This is the operator's panel across the front of a table-top book scanner. Datum: cabinet middle, its front plane, and the top of the floor plate.

- Two end plates close it; the space between them is 784 mm. They are welded to it and screwed to the cabinet, and so hold it against tipping.
- The cabinet's posts end 16.5 mm above the floor, from the front plane to 92 mm behind it. The panel passes beneath them and rests on the floor.
- Two 35 mm square uprights are centred 379.5 mm either side and 73.5 mm back.
- In front, stay within 120 mm of the front plane and no lower than 35 mm below the floor's top.
- Controls, measured sideways and then down the panel from the front plane: 22.3 mm holes at -83, -33, 48 and 235, all 46 down; the stop button's at -255, 56 down. The screen is centred at 162, 44 down: body 75 x 43, stick-on bezel 82 x 50.

Hands rest on the front edge, and the stop button gets slapped. 60 a year.

One sheet can be control panel, step under the posts and foot at once, so I bend it from 2 mm 5052 aluminium. At 60 a year, laser and press brake need no special tool.

From the rear, a 16 mm flange stands on the floor. The sheet then runs level for 92 mm, its top 0.5 mm below the posts. From the front plane it slopes down by 11° for 108 mm, which tilts the controls toward the operator and leaves space for them underneath. The nose ends about 103 mm out.

There a 20 mm lip folds down and back. It stiffens the front edge against leaning hands and turns the cut edge away from them; the lip's edges are broken as well. The nose has a 3 mm inner radius.

Notches at the rear corners clear the uprights by 4 mm in front and 0.5 mm at the side. The screen's cut-out is 76 x 44 mm, so the bezel overlaps it by 3 mm all round for its adhesive.

The part in FreeCAD (millimetres):

```python
"""Console. x = 0 is the cabinet's middle and y = 0 its front plane, with y toward the rear; z = 0 lies 55 below the top of the floor plate."""

import math
import FreeCAD as App
import Part
from FreeCAD import Vector

WIDTH = 800
HALF = WIDTH / 2
PANEL, SKIN = 3, 2  # sheet that takes countersunk screws, and the rest
FLOOR = 55
BAR = 35
INSIDE = HALF - PANEL
CLEAR_X = INSIDE - BAR
FRONT_Y = 73.5
POST_DEPTH = 92
DESK_Z, DESK_SLOPE, DESK_LENGTH, DESK_LIP, DESK_NOSE, CAP_T = 71, 11, 108, 20, 110, 8
DESK_X = HALF - CAP_T
STOP_BUTTON = (-255, -56)
KEY_X = (-83, -33, 48, 235)
KEY_Y = -46
PANEL_HOLE = 22.3
SCREEN, SCREEN_SIZE = (162, -44), (82, 50)
X = Vector(1, 0, 0)
Z = Vector(0, 0, 1)


def sin(angle):
    return math.sin(math.radians(angle))


def cos(angle):
    return math.cos(math.radians(angle))


def polar(length, angle, start=(0, 0)):
    return start[0] + length * cos(angle), start[1] + length * sin(angle)


def both(middle, offset):
    return middle - offset, middle + offset


DESK = App.Placement(Vector(0, 0, DESK_Z), App.Rotation(X, DESK_SLOPE))
KEYS = [(x, KEY_Y) for x in KEY_X]


def outline(*corners):
    """A polygon; a third number rounds that corner."""
    points = [Vector(c[0], c[1], 0) for c in corners]
    turns = []
    for k, c in enumerate(corners):
        p = points[k]
        r = c[2] if len(c) > 2 else 0
        if not r:
            turns.append((p, None, p))
            continue
        a = (points[k - 1] - p).normalize()
        b = (points[(k + 1) % len(points)] - p).normalize()
        half = a.getAngle(b) / 2
        length = r / math.tan(half)
        middle = p + (a + b).normalize() * (r / math.sin(half) - r)
        turns.append((p + a * length, middle, p + b * length))
    edges = []
    for k, (start, middle, end) in enumerate(turns):
        if middle is not None:
            edges.append(Part.Arc(start, middle, end).toShape())
        edges.append(Part.LineSegment(end, turns[(k + 1) % len(turns)][0]).toShape())
    return Part.Face(Part.Wire(edges))


def oblong(a, b, r=0):
    return outline((a[0], b[0], r), (a[1], b[0], r), (a[1], b[1], r), (a[0], b[1], r))


def bent(t, *path):
    """The section of a bent sheet that lies to the left of path. Inner radii are t, or a corner's third number."""
    ways = [Vector(b[0] - a[0], b[1] - a[1], 0).normalize() for a, b in zip(path, path[1:])]
    near, far = [], []
    for k, corner in enumerate(path):
        a, b = ways[max(k - 1, 0)], ways[min(k, len(ways) - 1)]
        shift = Z.cross(a + b) * (t / (1 + a.dot(b)))
        r = corner[2] if len(corner) > 2 else t
        radii = (0, 0) if k in (0, len(ways)) else (r + t, r) if a.cross(b).z > 0 else (r, r + t)
        near.append((*corner[:2], radii[0]))
        far.append((corner[0] + shift.x, corner[1] + shift.y, radii[1]))
    return outline(*near, *far[::-1])


def along_x(face, start, end):
    """Extrudes a face drawn in y, z."""
    place = App.Placement(Vector(start, 0, 0), App.Rotation(Vector(1, 1, 1), 120))
    return face.transformed(place.toMatrix()).extrude(X * (end - start))


def along_z(face, start, end):
    """Extrudes a face drawn in x, y."""
    return face.translated(Z * start).extrude(Z * (end - start))


def block(xs, ys, zs):
    return Part.makeBox(xs[1] - xs[0], ys[1] - ys[0], zs[1] - zs[0], Vector(xs[0], ys[0], zs[0]))


NOSE = polar(DESK_LENGTH, 180 + DESK_SLOPE, (0, DESK_Z))
LIP = polar(DESK_LIP, 180 + DESK_SLOPE + DESK_NOSE, NOSE)

console = along_x(bent(SKIN, (POST_DEPTH, FLOOR), (POST_DEPTH, DESK_Z), (0, DESK_Z), (*NOSE, 3), LIP), -DESK_X, DESK_X)
for s in (-1, 1):  # room for the uprights
    console = console.cut(block(both(s * (CLEAR_X + 19.5), 20), (FRONT_Y - BAR / 2 - 4, POST_DEPTH + 1), (FLOOR - 1, DESK_Z + 1)))

openings = [Part.makeCylinder(PANEL_HOLE / 2, SKIN + 2, Vector(x, y, -SKIN - 1)) for x, y in KEYS + [STOP_BUTTON]]
openings.append(along_z(oblong(both(SCREEN[0], SCREEN_SIZE[0] / 2 - 3), both(SCREEN[1], SCREEN_SIZE[1] / 2 - 3), 1), -SKIN - 1, 1))
for opening in openings:
    console = console.cut(opening.transformed(DESK.toMatrix()))

result = console
Part.show(result)
```
